A pawl that keeps a spring-charging cam shaft from running back swings a few degrees on a fixed 9.95 mm shaft, and needs a hub that joins its three plates and keeps them square. Measured from the ratchet's middle plane, an 8 mm block with a 16 mm hole sits centrally, two 3 mm side plates with 13 mm holes have their inner faces at 4.2 mm on either side, and the bearings of a neighbouring lever close off the shaft at 17.5 mm on both sides. The ratchet pulls on the pawl with about 0.7 kN (an estimated 11 N·m at 16 mm radius); the pivot is greased, works indoors, and 3,000 are needed a year.

Three plates have to sit at fixed distances on one pivot, so the hub is a stepped sleeve, turned from free-cutting steel, reamed to 10 mm and zinc plated.

Its middle is 16.03 mm in diameter, a press fit in the block, and 8.4 mm long. Its two shoulders therefore stop the side plates exactly 4.2 mm from the centre, with 0.2 to spare on each side of the block. The plates are pressed on seats of 13.03 mm. Beyond these the hub drops to 12 mm, so that a plate slides on freely until it reaches its seat.

The hub is 34.6 mm long and fills the room between the lever's bearings but for 0.2 at each end. It thus keeps the pawl in line with its ratchet without washers. Over that length the bearing pressure is only 700 N / (10 × 34.6 mm²) = 2 MPa, so the steel hub runs on the greased shaft without a bush.

The part in CadQuery (millimetres):

```python
"""Pawl hub."""

import cadquery as cq

PRESS = 0.03
END_PLAY = 0.2

PLATE = 3  # thickness of the pawl's side plates
LINK_T = 8
FORK_IN = LINK_T / 2 + END_PLAY
BOSS_IN = 17.5
HOLD_BLOCK_SEAT = 16

hub = (
    cq.Workplane("XY")
    .cylinder(2 * (BOSS_IN - END_PLAY), 12 / 2)
    .faces("<Z or >Z")
    .edges()
    .chamfer(0.3)  # a lead-in at both ends
    .union(cq.Workplane("XY").cylinder(2 * (FORK_IN + PLATE + 0.5), (13 + PRESS) / 2))
    .union(cq.Workplane("XY").cylinder(2 * FORK_IN, (HOLD_BLOCK_SEAT + PRESS) / 2))
    .faces(">Z")
    .workplane(origin=(0, 0, 0))
    .hole(10)
)

result = hub
```
